Over the middle of a quadcopter's top plate goes a second, smaller cover, on which the battery rests. The plate's waist is 84 mm wide and is weakened by pockets and two strap slots, so the cover should strengthen it.

What it must do, measured from the body's centre:
- Use the M3 screws that already go down through the plate at (±16.1, ±63.4) and (±40.4, ±36.9).
- Let a 30 mm strap pass at x = ±29.5.
- Carry on the plate's four 3 mm holes at (±20.5, ±20.5).
- Carry five 23 mm rubber pads. The cover and its pads together must be 5 mm high, level with the pads beside it.
- Keep the button heads, 1.7 mm high, clear of the battery.
- Share a load of 120 N with those other pads.
- Have no sharp edges for straps or hands.

With 5 mm in all and screw heads of 1.7 mm, a 2 mm lid under 3 mm pads leaves 1.3 mm between the heads and the battery. It is routed from aluminium 7075-T6, tumbled to take off the edges, and anodised.

The outline just takes in the eight screws: 135 mm long, about 93 mm across its widest points and 84 mm at the waist. Since the screws sit on both sides of the waist, the lid works with the plate under it. Across the two slots it adds 78 x 2 = 156 mm2, and for that reason it has no pockets.

The strap slots are 34 x 3 mm, in line with those below. Four 3 mm holes on a 41 mm square complete it.

The model, in build123d:

```python
"""Lid."""

from math import cos, radians, sin
from build123d import *

MOTOR_XY = 290
ARM_ANGLE = 42.5
CORNERS = {"front left": (-1, -1), "front right": (1, -1), "rear right": (1, 1), "rear left": (-1, 1)}
LID = 2
CLEAR = {2: 2.4, 2.5: 2.9, 3: 3.4, 4: 4.5, 5: 5.5}
ROOT_X = -332
ROOT_L = 56
ROOT_W = 46
ROOT_R = 5
ROOT_PITCH = (ROOT_L - 2 * ROOT_R, ROOT_W - 2 * ROOT_R)
WAIST = 42
SMALL_HOLE = 3
LID_Y, LID_HOLES, STRAP_SLOT = 67.5, 41, (29.5, 34, 3)
SIDES = (-1, 1)


def on_arm(x, y, corner=(1, 1)):
    c, s = cos(radians(ARM_ANGLE)), sin(radians(ARM_ANGLE))
    return corner[0] * (MOTOR_XY + x * c - y * s), corner[1] * (MOTOR_XY + x * s + y * c)


def on_arms(*places):
    return [on_arm(x, y, corner) for corner in CORNERS.values() for x, y in places]


def both(*places):
    return [(side * x, y) for x, y in places for side in SIDES]


def square(pitch, y=0):
    return [(i * pitch / 2, y + j * pitch / 2) for i in SIDES for j in SIDES]


INNER_SCREWS = on_arms(*[(ROOT_X - ROOT_PITCH[0] / 2, side * ROOT_PITCH[1] / 2) for side in SIDES])
WAIST_Y = on_arm((WAIST - on_arm(0, -ROOT_W / 2)[0]) / cos(radians(ARM_ANGLE)), -ROOT_W / 2)[1]


def outline(corners):
    """A polygon of (x, y) or (x, y, corner radius)."""
    with BuildSketch() as sketch:
        with BuildLine():
            Polyline(*[c[:2] for c in corners], close=True)
        make_face()
        for x, y, r in (c for c in corners if len(c) > 2):
            fillet(sketch.vertices().sort_by_distance((x, y, 0))[0], r)
    return sketch.sketch


def mirrored(half):
    return [*half, *[(-c[0], *c[1:]) for c in reversed(half) if c[0]]]


edge = ROOT_X - ROOT_PITCH[0] / 2 + ROOT_R
tip = on_arm(edge, -ROOT_W / 2)
end = on_arm(edge, (LID_Y - on_arm(edge, 0)[1]) / cos(radians(ARM_ANGLE)))
quarter = [(WAIST, WAIST_Y, 8), (*tip, 2), (*end, 4)]
with BuildPart() as lid:
    extrude(outline(mirrored([(x, -y, r) for x, y, r in reversed(quarter)] + quarter)), LID, dir=(0, 0, 1))
    with BuildSketch():
        with Locations(*both((STRAP_SLOT[0], 0))):
            SlotOverall(*STRAP_SLOT[1:], rotation=90)
    extrude(amount=LID, mode=Mode.SUBTRACT)
    with Locations(*INNER_SCREWS):
        Hole(CLEAR[3] / 2)
    with Locations(*square(LID_HOLES)):
        Hole(SMALL_HOLE / 2)

result = lid.part
```
